- A cover for the electronics on top of a six-armed cargo drone. It keeps off sun and hands, and comes off for service.
- Heights run from the top of the lower hub plate, radii from the craft's centre.
- That plate has twelve corners at radius 154 mm, 18° to each side of every arm. The cover's rim rests on foam, 2 mm up.
- An upper plate with the same corner angles, at radius 146.5, has its top at 45 mm.
- Six arm roots, about 61 mm wide, leave through the sides and reach up to 42 mm.
- The tallest unit is a satellite receiver, 50 mm round, in the centre, with its top at 92 mm. It must see the sky by radio.
- Two brackets, 24 mm wide, are bonded inside at front and rear, 147 mm from the centre.
- 300 a year. Steel moulds pay only from 1,000.

Three hundred a year rules out a steel mould, and the receiver rules out metal. I vacuum form the cover from ASA, which lets radio through and keeps its strength in sunlight.

The skirt follows the hub's twelve sides, so it stays close to the plates all round. It leans in by 3° to leave the forming tool. The wall is 1.6 mm. Facets stiffen the roof, which would drum if it were one flat sheet, and their edges are rounded so that the sheet doesn't thin to nothing there. The crown rises about 100 mm over the rim and clears the receiver by at least 7 mm. The crown's two rear corners are set 68 mm over the rim, which buries them in the roof, so the cover leaves its tool freely. At 80 mm they would overhang the slope below them by about 4 mm on the inside, and the sheet would hook under them.

Six notches, 64 mm wide and 41 mm high, are routed up from the rim. They let the cover drop straight over the arm roots with about 2 mm on each side.

The model, in build123d:

```python
"""Canopy. Its z = 0 is the rim, 2 mm above the top of the lower hub plate, and its front is toward -y."""

import math
from build123d import *

ARM_COUNT = 6
ARM_Z = 670
SIDES = (1, -1)
HUB_CORNER = 18  # the hub's twelve corners lie this far to each side of the arms
ROOT_W, ROOT_H = 62, 42
DECK_Z = ARM_Z - ROOT_H / 2
CANOPY_R, CANOPY_H, CANOPY_DRAFT, CANOPY_WALL, CANOPY_ROUND = 152, 66, 3, 1.6, 2
CANOPY_ROOF = [(37, -80, 89), (62, -76, 84), (98, 12, 79), (70, 75, 83)]
CANOPY_WINGS = [(122, 16, 72), (60, 20, 90), (60, 72, 88), (118, 50, 71), (126, 10, 62), (124, 58, 62), (60, 10, 62), (66, 100, 62)]
CANOPY_SPINE = [(33, 113, 93), (70, 66, 93), (63, -58, 90), (37, -70, 90), (71, -108, 64), (81, 70, 64), (30, 139, 64), (66, 116, 64), (37, -108, 64)]
CANOPY_CROWN = [(26, -77, 95), (40, -10, 99), (26, 50, 97), (29, -82, 82), (72, -10, 82), (50, 120, 68)]  # the rear corners lie buried in the roof, so that the sheet doesn't hook on its tool
CUSHION_SQUEEZED = 2
CANOPY_Z = DECK_Z + CUSHION_SQUEEZED


def polar(r, angle):
    return r * math.cos(math.radians(angle)), r * math.sin(math.radians(angle))


def hub_corners(r):
    return [polar(r, 60 * k + s * HUB_CORNER) for k in range(ARM_COUNT) for s in (-1, 1)]


CUT = Mode.SUBTRACT


def canopy_form(wall):
    """The canopy's facets as one solid: its inside, or with the wall its outside."""
    lean, inset = math.tan(math.radians(CANOPY_DRAFT)), CANOPY_WALL + CANOPY_ROUND
    both = lambda points: [(s * x, y, z) for x, y, z in points for s in SIDES]
    drum = [(x, y, z) for z in (-10, CANOPY_H) for x, y in hub_corners(CANOPY_R - inset - z * lean)]
    hulls = [ConvexPolyhedron([(x, y, z - inset + 1) for x, y, z in points], mode=Mode.PRIVATE).clean().solid()
             for points in (drum + both(CANOPY_ROOF), both(CANOPY_WINGS), both(CANOPY_SPINE), both(CANOPY_CROWN))]
    first, *others = [hull.offset_3d([], CANOPY_ROUND + wall, kind=Kind.ARC) for hull in hulls]
    return first.fuse(*others)


NOTCH_W, NOTCH_H = ROOT_W + 2, ARM_Z + ROOT_H / 2 + 1 - CANOPY_Z

with BuildPart() as part:
    add(canopy_form(CANOPY_WALL))
    add(canopy_form(0), mode=CUT)
    split(bisect_by=Plane.XY)
    with PolarLocations(CANOPY_R, ARM_COUNT):
        Box(40, NOTCH_W, 2 * NOTCH_H, mode=CUT)

result = part.part
```
